- Control housing on a laboratory water bath, splashed and dripped on. IEC 61010-1 applies.
- Datum: centre of its face; (u right, v up), mm. The face leans back 6°, its centre 23 mm before the bath's steel front.
- Steel front: four 3.6 mm holes, reached from inside, at u ±38, 85 above and 82 below the datum.
- Screws, here and for the boards: ST2.9 tapping.
- Foam strip 94 x 4 x 4, stuck under the top wall and squeezed 1.2 mm against the steel front, keeps drips out.
- Display 80 x 61 at (0,48); its board 8.5 deep, holes (±45,24), (±45,72).
- Control board 98 x 87, 17 deep, holes (-40,8), (36,8), (-40,-67), (44,-67), (5,-27). It is changed with the films in place.
- Keys: 15 wide at (19.5,-2.5), (19.5,-25.5); 21 at (25.5,-64). Dial: 14 at (-25.5,-64). Lamps: 5 at (-24.5,-0.5), (-24.5,-14), (-24.5,-27.5).
- Right side: DE-9 socket at v -15, reaching u 58.5; USB-B at v -41.
- Films over the face: 96 x 175, 0.7 thick together.
- 1,000 yearly.

Two boards, a dial and sockets need many exact supports in one shell. Moulding makes them all at once, and flame-retardant ABS suits an electrical enclosure and holds tapping screws.

The shell is a wedge, about 13 mm deep at the top and 33 mm at the bottom, which gives the face its 6° lean. Walls run from 3.5 mm at the face to about 2.4 mm at the lower rear edge; the recess round the sockets leaves 1.6 mm, and the bevel round the face 1.5 mm at the middle of its lower edge. A 0.7 mm recess lets the films lie flush.

Nine bosses with 2.3 mm pilot holes carry the boards at their two depths. Four posts meet the steel front. Their screws stand 6° off the mould's pull, so the posts are cored along the pull and then drilled square to the steel.

The serial socket reaches into the right wall, so the control board must shift 3.2 mm left before it can leave. The openings for keys, dial and lamps are therefore slots, 3.2 mm longer than wide. The dial stands through a close hole in the films, so it is pulled off first. A slide in the mould forms the socket openings.

The model, in FreeCAD:

```python
"""Pod."""

import math

import FreeCAD as App
import Part
from FreeCAD import Vector

INSET = 3
PILOT = 2.3
POD_X, POD_Y, POD_Z, POD_TILT, POD_FACE = 143, -20, 145, 6, 3.5
POD_SCREWS = [(x, z) for x in (-38, 38) for z in (-82, 85)]  # on the steel front, from the pod's middle
FASCIA, FASCIA_T = (48, 88, -83, 4, 5), 0.5  # half width, top, bottom, bow, corner radius
OVERLAY_T = 0.2
RECESS = FASCIA_T + OVERLAY_T
SCREEN_V = 48
DISPLAY = (80, 61)
DISPLAY_W = -8.5
DISPLAY_HOLES = [(u, SCREEN_V + v) for u in (-45, 45) for v in (-24, 24)]
LAMPS = [(-24.5, -14 + 13.5 * k) for k in (1, 0, -1)]
KEYS, KEY_D = [(19.5, -2.5), (19.5, -25.5), (25.5, -64)], (15, 15, 21)  # up, down, power
BOARD_DROP, BOARD_SHIFT = 1.2, 3.2  # the board comes out backward, then to the left, with the fascia in place
DIAL_AT = (-25.5, -64)
DIAL_D = 14
CONTROLS = [*zip(KEYS, KEY_D), (DIAL_AT, DIAL_D), *[(at, 5) for at in LAMPS]]
BOARD_W = -17
BOARD_HOLES = [(-40, 8), (36, 8), (-40, -67), (44, -67), (5, -27)]
SERIAL_V = -15
USB_V = -41


def right(x, y=0, z=0):
    """A frame that faces right. Its x runs up the pod's face, its y out of it."""
    return App.Placement(Vector(x, y, z), App.Rotation(Vector(0, 1, 0), Vector(0, 0, 1), Vector(1, 0, 0)))


def front(x, y, z=0):
    return App.Placement(Vector(x, y, z), App.Rotation(Vector(1, 0, 0), 90))


POD = App.Placement(Vector(POD_X, POD_Y, POD_Z), App.Rotation(Vector(1, 0, 0), 90 - POD_TILT))
POD_BACK = POD.inverse() * front(POD_X, INSET, POD_Z)  # the steel front's face, seen from the pod


def arc(x, y, z, radius, start, end):
    return Part.makeCircle(radius, Vector(x, y, z), Vector(0, 0, 1), start, end)


def line(x1, y1, x2, y2, z):
    return Part.makeLine(Vector(x1, y1, z), Vector(x2, y2, z))


def shield(half, top, bottom, bow, radius, z=0):
    """A rounded rectangle whose lower edge bows down."""
    bow_radius = (half**2 + bow**2) / (2 * bow)
    bow_y = bottom - bow + bow_radius
    u, v = half - radius, top - radius  # centres of the corners
    low = bow_y - math.sqrt((bow_radius - radius) ** 2 - u**2)
    angle = math.degrees(math.asin(u / (bow_radius - radius)))
    return Part.Wire([
        arc(u, v, z, radius, 0, 90),
        line(u, top, -u, top, z),
        arc(-u, v, z, radius, 90, 180),
        line(-half, v, -half, low, z),
        arc(-u, low, z, radius, 180, 270 - angle),
        arc(0, bow_y, z, bow_radius, 270 - angle, 270 + angle),
        arc(u, low, z, radius, 270 + angle, 360),
        line(half, low, half, v, z),
    ])


def rounded(x, y, width, height, radius, z=0):
    """A rounded rectangle about (x, y)."""
    a, b = width / 2, height / 2
    u, v = a - radius, b - radius
    return Part.Wire([
        arc(x + u, y + v, z, radius, 0, 90),
        line(x + u, y + b, x - u, y + b, z),
        arc(x - u, y + v, z, radius, 90, 180),
        line(x - a, y + v, x - a, y - v, z),
        arc(x - u, y - v, z, radius, 180, 270),
        line(x - u, y - b, x + u, y - b, z),
        arc(x + u, y - v, z, radius, 270, 360),
        line(x + a, y - v, x + a, y + v, z),
    ])


def slot(x, y, length, diameter):
    """A level slot about (x, y); its length is between the centres."""
    u, r = length / 2, diameter / 2
    return Part.Wire([
        arc(x + u, y, 0, r, -90, 90),
        line(x + u, y + r, x - u, y + r, 0),
        arc(x - u, y, 0, r, 90, 270),
        line(x - u, y - r, x + u, y - r, 0),
    ])


def flared(x, y, width, height, radius, depth, angle):
    """A rounded block that widens upward."""
    grow = depth * math.tan(math.radians(angle))
    return Part.makeLoft([
        rounded(x, y, width, height, radius),
        rounded(x, y, width + 2 * grow, height + 2 * grow, radius + grow, depth),
    ], True, True)


def pod_form(*levels):
    return Part.makeLoft([shield(*outline, z=w) for w, *outline in levels], True, True)


POD_OUTSIDE = (0, 54.5, 94.5, -90, 5, 9), (-4, 59, 99, -95, 6, 12), (-38, 60, 103, -108, 7, 12)
POD_INSIDE = (-POD_FACE, 55.5, 95.5, -91.5, 6, 9), (-38, 57.5, 100.5, -105.5, 7, 9.5)


def pod_ports():
    """The recess in the right side, with openings for a DE-9 and a USB-B socket."""
    recess = flared(0, 0, 54, 13 + BOARD_DROP, 2, 4, 3)
    recess = recess.transformed(right(58, -23.5, BOARD_W + 6 - BOARD_DROP / 2).toMatrix())
    sockets = right(54, 0, BOARD_W - BOARD_DROP / 2).toMatrix()
    serial = flared(SERIAL_V, 6.2, 32, 10 + BOARD_DROP, 2, 4, 1).transformed(sockets)
    usb = flared(USB_V, 5.6, 12.8, 11.6 + BOARD_DROP, 0.4, 4, 1).transformed(sockets)
    return recess.multiFuse([serial, usb])


POD_PILOTS, POD_PILOT_L = [POD_BACK * App.Placement(Vector(*at, 0), App.Rotation()) for at in POD_SCREWS], 10
POSTS = [p.multVec(Vector(0, 0, POD_PILOT_L / 2)) for p in POD_PILOTS]
drilled = True

pod = pod_form(*POD_OUTSIDE).cut(pod_form(*POD_INSIDE))

solids, cores = [], []
for spots, w in ((DISPLAY_HOLES, DISPLAY_W), (BOARD_HOLES, BOARD_W)):  # bosses
    for at in spots:
        solids.append(Part.makeCone(3, 3.2, -w - 3, Vector(*at, w)))
        cores.append(Part.makeCone(PILOT / 2, PILOT / 2 + (w + 3) / 100, -w - 3, Vector(*at, w)))
for post in POSTS:
    solids.append(Part.makeCone(3.3, 3.7, 35, Vector(post.x, post.y, -3 - 35)))
    # cored along the pull, then drilled square to the steel front
    core_l = POD_PILOT_L + 0.5
    cores.append(Part.makeCone(0.65, 0.55, core_l, post - Vector(0, 0, 0.5 + core_l / 2)))
    if post.z < -15:  # the long ones are cored from under the fascia too
        cores.append(Part.makeCone(1.6, 1.9, -post.z - 7.5, Vector(post.x, post.y, post.z + 7.5)))
pod = pod.multiFuse(solids).removeSplitter()
for core in cores:
    pod = pod.cut(core)

behind = Part.makeBox(200, 300, 60, Vector(-100, -150, -60))
pod = pod.cut(behind.transformed(POD_BACK.toMatrix()))
if drilled:
    for pilot in POD_PILOTS:
        pod = pod.cut(Part.makeCylinder(PILOT / 2, POD_PILOT_L).transformed(pilot.toMatrix()))
pod = pod.cut(pod_ports())

fascia = Part.Face(shield(*FASCIA)).makeOffset2D(0.3)
pod = pod.cut(fascia.extrude(Vector(0, 0, -RECESS)))

openings = [rounded(0, SCREEN_V, DISPLAY[0] + 1, DISPLAY[1] + 1, 0.5)]
for (u, v), d in CONTROLS:
    openings.append(slot(u - BOARD_SHIFT / 2, v, BOARD_SHIFT, d + 1.5))
for opening in openings:
    pod = pod.cut(Part.Face(opening).extrude(Vector(0, 0, -POD_FACE)))

result = pod.removeSplitter()
Part.show(result)
```
